The tool flange of a painting robot turns in one crossed-roller bearing, 50 × 66 × 8. Design the part that holds the bearing's inner ring on the flange's shaft.

Measure from the bearing's rear face, going backward. The shaft has an M50 × 1 thread from 1.7 to 8.5 mm. The inner ring's face runs from 50 to 55.3 mm across; the outer ring, which stands still, begins right beside it. Once assembled, this part turns in a 60 mm bore. It is tightened on the bench before that, with the shaft still in the open.

The tool's weight and swing tilt the shaft with up to 50 N m. The space is filled with grease. The robot is built 300 times a year, with one each.

Spread round a 50 mm ring, the tilting moment needs a clamping force of about 4 × 50/0.05 = 4 kN. The nut must put that on a face only 2.6 mm wide without touching the outer ring.

It is turned from C45 tube, 58 mm across and 8 mm long, so it clears the 60 mm bore by 1 mm all round. Its front 0.8 mm is turned down to 55 mm. This nose presses on the inner ring alone, and the rest stands clear of the outer one.

About 6 mm of thread engages, from 1.7 to 7.7 mm. Shear there is 4,000/(π × 50 × 6/2) = 8.5 MPa. Small chamfers lead the thread in at both ends.

A hook spanner's slots would cut into a 4 mm wall. Two flats, 55 mm across on the rear 4 mm, take a plain spanner instead. Nothing in the shape locks the nut, so it is set with thread locker. Blackening is enough in grease.

CAD program (build123d, mm):

```python
"""Ring nut. It clamps the inner ring of axis 6 on the tool flange."""

import math
from build123d import *

LEAD_IN = 0.5


def up(z):
    return Pos(0, 0, z)


def half_section(points):
    """A sketch in the XZ plane through (r, z); a third number is the radius of the arc that ends there."""
    with BuildSketch(Plane.XZ) as sketch:
        with BuildLine():
            for a, b in zip(points, points[1:] + points[:1]):
                RadiusArc(a[:2], b[:2], b[2]) if len(b) > 2 else Line(a[:2], b[:2])
        make_face()
    return sketch.sketch


def broken(points, c=LEAD_IN):
    """The section with a chamfer on each square outside corner that has room for one."""
    turn = math.copysign(1, sum(a[0] * b[1] - b[0] * a[1] for a, b in zip(points, points[1:] + points[:1])))
    out = []
    for a, p, b in zip(points[-1:] + points[:-1], points, points[1:] + points[:1]):
        u, v = Vector(*p[:2]) - Vector(*a[:2]), Vector(*b[:2]) - Vector(*p[:2])
        square = abs(u.dot(v)) < 1e-6 and u.cross(v).Z * turn > 0 and len(p) == len(b) == 2
        if square and p[0] > 0 and min(u.length, v.length) >= 3 * c:
            out += [tuple(Vector(*p) - u.normalized() * c)[:2], tuple(Vector(*p) + v.normalized() * c)[:2]]
        else:
            out.append(p)
    return out


def outline(points, r=0, face=Location()):
    """A polygon on a face with rounded corners; a third number is that corner's own radius."""
    with BuildSketch(Plane(face)) as sketch:
        Polygon(*(p[:2] for p in points), align=None)
        for p in points:
            if radius := p[2] if len(p) > 2 else r:
                fillet(sketch.vertices().sort_by_distance(p[:2])[0], radius)
    return sketch.sketch


def box(x0, x1, y0, y1):
    return [(x0, y0), (x1, y0), (x1, y1), (x0, y1)]


RING_THREAD = (50, 1)
RING_NUT_R = 29
RING_NUT_T = 8
RING_NUT_FLATS = 55


def ring_nut_section(bore):
    mouth = RING_THREAD[0] / 2 + 0.3
    return broken([(bore, mouth - bore), (mouth, 0), (RING_NUT_FLATS / 2, 0), (RING_NUT_FLATS / 2, 0.8), (RING_NUT_R, 0.8), (RING_NUT_R, RING_NUT_T), (mouth, RING_NUT_T), (bore, RING_NUT_T - mouth + bore)], 0.3)


with BuildPart() as nut:
    revolve(half_section(ring_nut_section(RING_THREAD[0] / 2)), Axis.Z)
    for side in (1, -1):
        extrude(outline(box(*sorted((side * RING_NUT_FLATS / 2, side * 2 * RING_NUT_R)), -RING_NUT_R, RING_NUT_R), face=up(RING_NUT_T)), -RING_NUT_T / 2, mode=Mode.SUBTRACT)

result = nut.part
```
